This arm joins a welding robot's shoulder to its elbow, 600 mm above on a parallel axis. Measured sideways from its middle plane:
- left, 76 mm out, a reducer's 124 mm output face drives it through six M12 on a 92 mm circle;
- right, 61 to 79 mm out, sits a bearing of 175 mm outside diameter for the hub of a crank, which swings between 26 and 54 mm out;
- turret cheeks stand 87 mm out on both sides;
- at the elbow two 45 mm trunnions, each with six M6 on a 61 mm circle and its cap 78 mm out, hold a lug 86 mm wide.

Four leads run inside from axis to axis. Two 40 mm buffers with M8 studs face rearward, 192 and 408 mm up and 40 mm right, and stop the link that runs from the crank to the elbow's housing. A plug in a 40 mm bore centres the reducer, whose spent grease drains through the arm. Each cheek holds an overtravel switch, 134 mm from the shoulder axis, that needs a dog on the arm; a harness clamp, an earth lug and a third switch's bracket are screwed on inside the foot. Peak torque is 1,960 N m; a stop pad hits the front 250 mm up with 240 J. 1,000 a year, in spatter.

Torque, a swinging crank and a harness share one limb, which suggests a hollow casting. Ductile iron is more than twice as stiff as aluminium in the same section and takes the stop's blow. It is sand cast on its side with a core.

The shank is a closed box with 7 mm walls, about 130 × 96 mm near the top. Even the full 1,960 N m there gives only about 25 MPa. The front wall grows to about 12 mm where the pad strikes.

The foot is 216 mm across and 170 mm wide, 2 mm clear of each cheek, and slotted for crank and leads. The head is a fork 90 mm wide inside, with ears 33 mm thick that give the trunnions long seats.

The left bores are finished from the right, through the large bearing seat and the right ear, so both sides line up in one set-up. The left ear's outer 12 mm is relieved, which shortens the boring bar's reach.

The model, in CadQuery:

```python
"""Lower arm."""

import math
import cadquery as cq

ARM_L = 600
CRANK_L = 210
LINK_Y = -40
STOCK = 3  # on cast faces that are machined
DRAFT = 1.5
PRINT_L = 25  # cores reach so far out of a casting
PRESS = 0.04  # interference of a bearing ring in a bored seat; half of it on a ground journal, a quarter for the smallest rings
PITCH = {3: 0.5, 4: 0.7, 5: 0.8, 6: 1, 8: 1.25, 10: 1.5, 12: 1.75, 16: 2}
U_BUFFER, U_STOP_ANGLE = (40, 25, 8, 12), 66  # the link's eyes meet one each, either way
L_SWITCH_R, L_DOG_ANGLE = 134, 25.5  # one in each cheek; it meets the edge of its dog so far from the arm's centre line
L_DOG, L_DOG_Y, L_DOG_Z, L_DOG_SCREWS = (58, 20, 3), 78, 123, (33, 49)  # the left dog is for the rear end, the right one for the front
OUTPUT_Y = 76  # the reducers' output faces
RV_OUT_D = 124
RV_OUT_CIRCLE = 92
GREASE_RECESS = (66, 2)
GREASE_DUCT_D = 8
FOOT_R, FOOT_Y = 108, 85
SLOT_Y, CABLE_SLOT_Y = (-57, 42), (0, 41)
SLOT_BEAD_AT, SLOT_BEAD_D = (96, 34), 14  # rounds the cable slot's end
ARM_WALL = 7
ARM_FRONT_WALL = (0, 3, 6, 1, 0)  # what the front wall gains, row by row, where it meets the stop pad
HEAD_R, HEAD_IN, HEAD_OUT = 48, 45, 78
POINTER, POINTER_Y = [(36, ARM_L + 22, 9), (50, ARM_L + 31, 4)], (65, 75)  # on the left ear, for the elbow's zero mark
EYE_R = 34
CENTRING_BORE, EAR_RELIEF = 40, 12  # the left bores of the arm are finished from the right, as far as the bar reaches
TRUNNION_D = 45
TRUNNION_CAP = (76, 9)
CLAMP = (20, 17)
LEDGE_X, LEDGE_Z, ARM_CLAMP_Y, ARM_EARTH_Y = 60, 92, 8, -30
GUIDE_SEAT_D = 68
ARM_GUIDE_AT = (8, 0, 532)
CRANK_BEARING = (140, 175, 18)
REAR = (-1, 0, 0)
LEFT = (0, 1, 0)
RIGHT = (0, -1, 0)
UP = (0, 0, 1)
DOWN = (0, 0, -1)


def on(point, normal):
    """The work plane of a face at that point, looking that way."""
    return cq.Plane(point, (0, 1, 0) if normal[0] else (1, 0, 0), normal)


def offset(plane, distance):
    """The plane moved along its normal."""
    return cq.Plane(plane.origin + plane.zDir * distance, plane.xDir, plane.zDir)


def polar(radius, angle):
    return radius * math.cos(math.radians(angle)), radius * math.sin(math.radians(angle))


def ring(circle, count, start=0):
    return tuple(polar(circle / 2, start + 360 * k / count) for k in range(count))


def grid(across, along):
    return tuple((i * across / 2, j * along / 2) for i, j in ((1, 1), (-1, 1), (-1, -1), (1, -1)))


def corners(width, height, radius, x=0, y=0):
    """The four circles that a rounded rectangle is drawn round."""
    return [(x + u, y + v, radius) for u, v in grid(width - 2 * radius, height - 2 * radius)]


def band(circles, inset, at):
    """The wire that a band takes round circles (x, y, radius), anticlockwise."""
    circles = [(cq.Vector(x, y, 0), r - inset) for x, y, r in circles]
    normals = []
    for (a, r), (b, s) in zip(circles, circles[1:] + circles[:1]):
        way = b - a
        angle = math.atan2(way.y, way.x) - math.acos((r - s) / way.Length)
        normals.append(cq.Vector(math.cos(angle), math.sin(angle), 0))
    edges = []
    for k, (centre, r) in enumerate(circles):
        came, goes, (after, s) = normals[k - 1], normals[k], circles[(k + 1) % len(circles)]
        edges += [
            cq.Edge.makeTangentArc(centre + came * r, cq.Vector(-came.y, came.x, 0), centre + goes * r),
            cq.Edge.makeLine(centre + goes * r, after + goes * s),
        ]
    return cq.Wire.assembleEdges(edges).moved(cq.Location(at))


def prism(circles, at, height, draft=0.0):
    """A band extruded from a plane."""
    if draft:
        top = band(circles, height * math.tan(math.radians(draft)), offset(at, height))
        solid = cq.Solid.makeLoft([band(circles, 0, at), top], True)
    else:
        solid = cq.Solid.extrudeLinear(band(circles, 0, at), [], at.zDir * height)
    return cq.Workplane(obj=solid)


def slab(circles, y0, y1, edge=0.0):
    """A side outline (x, z, radius) from y0 to y1, drafted both ways from the parting at y = 0, its edges rounded."""
    start = min(max(0, y0), y1)
    sections = [band(circles, abs(y - start) * math.tan(math.radians(DRAFT)), on((0, y, 0), RIGHT)) for y in sorted({y0, start, y1})]
    solid = cq.Workplane(obj=cq.Solid.makeLoft(sections, True))
    if edge:
        solid = solid.edges().filter(lambda e: any(y != start and abs(e.Center().y - y) < 1e-4 for y in (y0, y1))).fillet(edge)
    return solid


def limb(rows, wall=0.0):
    """A casting lofted along z through rows (station, low, high, y0, y1, right radius, left radius), parted at y = 0."""
    sections = []
    for station, low, high, y0, y1, right, left in rows:
        mid, lean = 11, math.tan(math.radians(DRAFT))
        a, b = right - (y0 + right) * lean, left + (y1 - left) * lean
        circles = [(y1 - left, low + b, left), (y1 - left, high - b, left), (0, high - mid, mid),
                   (y0 + right, high - a, right), (y0 + right, low + a, right), (0, low + mid, mid)]
        sections.append(band(circles, wall, cq.Plane((0, 0, station), LEFT, DOWN)))
    return cq.Workplane(obj=cq.Solid.makeLoft(sections))


def spun(points, at):
    """A profile of (diameter, height), revolved about the plane's normal."""
    return (
        cq.Workplane(cq.Plane(at.origin, at.xDir, at.yDir * -1))
        .polyline([(d / 2, z) for d, z in points])
        .close()
        .revolve(360, (0, 0), (0, 1))
    )


def rod(at, d, z0, z1):
    """A cylinder on the plane's normal."""
    return spun([(0, z0), (d, z0), (d, z1), (0, z1)], at)


def seat(at, d, depth=0, lead=0, over=STOCK + 1):
    """A round face or recess, machined to depth under a plane."""
    mouth = [(d, -lead), (d + 2 * lead, 0), (d, 0)] if lead else []
    return spun([(0, -depth), (d, -depth), *mouth, (d, over), (0, over)], at)


def drilled(at, d, depth):
    """A drilled hole."""
    return spun([(0, -depth - 0.3 * d), (d, -depth), (d, 1), (0, 1)], at)


def tapped(at, spots, size, depth, through=False, sink=(), fine=0):
    """A pattern of tapped holes. sink: a counterbore's diameter and depth."""
    pitch = fine or PITCH[size]
    drill = round(size - pitch + 0.001, 1)
    full = depth + through * 2.2 * pitch  # how deep the tap goes
    deep = full + 2 * pitch  # how deep the drill's full diameter goes
    mouth = [(size, -sink[1]), (sink[0], -sink[1]), (sink[0], 1)] if sink else [(size, 1)]
    one = spun([(0, -deep - 0.3 * drill), (drill, -deep), (drill, -full), (size, -full), *mouth, (0, 1)], cq.Plane.XY())
    return one.newObject([one.val().moved(cq.Location(at) * cq.Location((x, y, 0))) for x, y in spots])


CENTRE = ((0, 0),)
SIDES = {"left": 1, "right": -1}
RV_OUT_SPOTS = ring(RV_OUT_CIRCLE, 6)
ARM_ROWS = [(z, rear, front, -half, half, 14, 14) for z, rear, front, half in (
    (20, -94, 100, 82), (105, -66, 88, 77), (190, -44, 80, 71), (275, -37, 76, 68), (360, -33, 71, 66), (445, -32, 64, 65), (530, -37, 54, 65))]
ARM_ROOM_ROWS = [*[(z, rear, front - more, *rest) for (z, rear, front, *rest), more in zip(ARM_ROWS[1:-1], ARM_FRONT_WALL)], (520, -36, 55, -65, 65, 14, 14)]
ARM_RIGHT, ARM_LEFT = on((0, -FOOT_Y, 0), RIGHT), on((0, FOOT_Y, 0), LEFT)
ARM_AXIS = cq.Plane((0, 0, 0), DOWN, LEFT)
TRUNNION_SPOTS = ring(61, 6)
EYE_AT_STOP = polar(CRANK_L, U_STOP_ANGLE)
BUFFER_SEATS = [on((EYE_R + U_BUFFER[1] - EYE_AT_STOP[0], LINK_Y, z), REAR) for z in (EYE_AT_STOP[1], ARM_L - EYE_AT_STOP[1])]
LEDGE = on((LEDGE_X, 0, LEDGE_Z), REAR)
EARS = {name: on((0, side * HEAD_OUT, ARM_L), (0, side, 0)) for name, side in SIDES.items()}
DOG_FACES = {name: on((-side * 21, side * L_DOG_Y, L_DOG_Z + 2), (0, side, 0)) for name, side in SIDES.items()}
L_DOG_SEATS = {name: cq.Plane((polar(L_SWITCH_R, 90 + side * L_DOG_ANGLE)[0], side * L_DOG_Y, L_DOG_Z), (side, 0, 0), (0, side, 0)) for name, side in SIDES.items()}  # each from its dog's edge
L_DOG_SPOTS = tuple((x, 0) for x in L_DOG_SCREWS)
ARM_FLOOR, ARM_DRAIN = on((0, OUTPUT_Y, 0), LEFT), (-20, OUTPUT_Y - 12, -20)
DRAIN_PORT = on((2 - FOOT_R, *ARM_DRAIN[1:]), REAR)


def ear_cuts(name, relief=0):
    ear = EARS[name]
    return {
        f"{name} ear": seat(ear, TRUNNION_CAP[0] + 4),
        f"{name} ear bore": seat(offset(ear, -relief), TRUNNION_D, HEAD_OUT - HEAD_IN + 1 - relief, 0 if relief else 0.5, 1),
        f"{name} ear screws": tapped(ear, TRUNNION_SPOTS, 6, 16),
        f"{name} dog seat": prism(corners(66, L_DOG[1] + 6, 6), DOG_FACES[name], STOCK + 1),
        f"{name} dog screws": tapped(L_DOG_SEATS[name], L_DOG_SPOTS, 5, 10, through=True),
    }


ARM_CUTS = {
    "left face": seat(ARM_LEFT, 2 * FOOT_R + 6),
    "carrier recess": seat(ARM_LEFT, RV_OUT_D + 2, FOOT_Y - OUTPUT_Y),
    "grease recess": seat(ARM_FLOOR, *GREASE_RECESS, over=1),
    "plug bore": seat(offset(ARM_FLOOR, -GREASE_RECESS[1]), CENTRING_BORE, 23, 0.5, 1),
    "drain hole": drilled(on((ARM_DRAIN[0], OUTPUT_Y, ARM_DRAIN[2]), LEFT), GREASE_DUCT_D - 1, OUTPUT_Y - ARM_DRAIN[1]),
    "drain port": tapped(DRAIN_PORT, CENTRE, 10, 14, sink=(14, 4), fine=1),
    "drain duct": drilled(DRAIN_PORT, GREASE_DUCT_D, FOOT_R + 2 + ARM_DRAIN[0]),
    "carrier screws": tapped(ARM_FLOOR, RV_OUT_SPOTS, 12, 24, through=True),
    "right face": seat(ARM_RIGHT, 2 * FOOT_R + 6),
    "bearing seat": seat(ARM_RIGHT, CRANK_BEARING[1] - PRESS, 24, 0.8),
    "left ear relief": seat(EARS["left"], TRUNNION_D + 1, EAR_RELIEF),
    **ear_cuts("left", EAR_RELIEF), **ear_cuts("right"),
    **{f"buffer seat {k}": seat(at, U_BUFFER[0] + 8, over=over) for k, at, over in zip((1, 2), BUFFER_SEATS, (23, 8))},
    **{f"buffer stud {k}": tapped(at, CENTRE, U_BUFFER[2], U_BUFFER[3], through=True) for k, at in enumerate(BUFFER_SEATS, 1)},
    "clamp and earth screws": tapped(LEDGE, ((ARM_CLAMP_Y - CLAMP[1], 0), (ARM_EARTH_Y, 0)), 5, 10),
    "switch bracket screws": tapped(LEDGE, ((35, 8), (35, -6)), 5, 10),
}


def lower_arm_skin():
    foot = spun([(0, -FOOT_Y - STOCK), (2 * FOOT_R - 4, -FOOT_Y - STOCK), (2 * FOOT_R, 0), (2 * FOOT_R - 4, FOOT_Y + STOCK), (0, FOOT_Y + STOCK)], ARM_AXIS)
    shank = limb(ARM_ROWS).union(foot.edges("<Y or >Y").fillet(5))
    head = slab([(0, ARM_L, HEAD_R + 1), (-30, 520, 12), (49, 520, 12)], -HEAD_OUT - 2, HEAD_OUT + 2, 6)

    # only the seam between shank and head is rounded
    outlines = cq.Compound.makeCompound(shank.edges().vals() + head.edges().vals())
    skin = (
        shank.union(head)
        .edges()
        .filter(lambda e: cq.Vertex.makeVertex(*e.positionAt(0.5).toTuple()).distance(outlines) > 1e-3)
        .fillet(3)
    )

    skin = skin.union(slab(POINTER, *POINTER_Y, 2))
    for name in SIDES:
        skin = skin.union(prism(corners(48, L_DOG[1], 4), offset(DOG_FACES[name], -6), 8, 5))
    return skin


def lower_arm_room():
    """The hollow of the arm, the slots for crank and harness in its foot, and the fork of its head."""
    slot = [(-125, -125, 10), (70, -125, 10), (62, -20, 10), (0, 80, 10), (-66, 158, 8), (-125, 156, 10)]
    sweep = spun([(0, SLOT_Y[0]), (2 * FOOT_R - 22, SLOT_Y[0]), (2 * FOOT_R - 24, OUTPUT_Y - 24), (0, OUTPUT_Y - 24)], ARM_AXIS)
    room = (
        limb(ARM_ROOM_ROWS, ARM_WALL)
        .union(slab(slot, *SLOT_Y))
        .union(slab(corners(120, 160, 10, 72, SLOT_BEAD_AT[1] - 80), *CABLE_SLOT_Y))
        .union(sweep.edges(">Y").fillet(8))
        .union(prism(corners(96, 92, 4, LEDGE_X - 48), on((0, 0, 55), UP), 70))
        .union(rod(on(ARM_GUIDE_AT, UP), GUIDE_SEAT_D, -30, 30))
        .union(slab(corners(160, 130, 8, 0, ARM_L + 13), -HEAD_IN, HEAD_IN, 3))
        .union(rod(ARM_RIGHT, CRANK_BEARING[1] - PRESS - 2 * STOCK, STOCK - 24, PRINT_L))
        .union(rod(ARM_RIGHT, CRANK_BEARING[1] - 11, -SLOT_Y[0] - FOOT_Y - 2, 0))
    )
    for ear in EARS.values():
        room = room.union(rod(ear, TRUNNION_D - 2 * STOCK, HEAD_IN - HEAD_OUT - STOCK - 2, PRINT_L))
    room = room.cut(rod(on((SLOT_BEAD_AT[0], 0, SLOT_BEAD_AT[1]), LEFT), SLOT_BEAD_D, CABLE_SLOT_Y[0] - 1, CABLE_SLOT_Y[1] + 1))
    for at in BUFFER_SEATS:
        room = room.cut(rod(at, U_BUFFER[0] + 20, -U_BUFFER[3], 24))
    return room


piece = lower_arm_skin().cut(lower_arm_room())
tools = [solid for feature in ARM_CUTS.values() for solid in feature.solids().vals()]

result = cq.Workplane(obj=piece.val().cut(*tools))
```
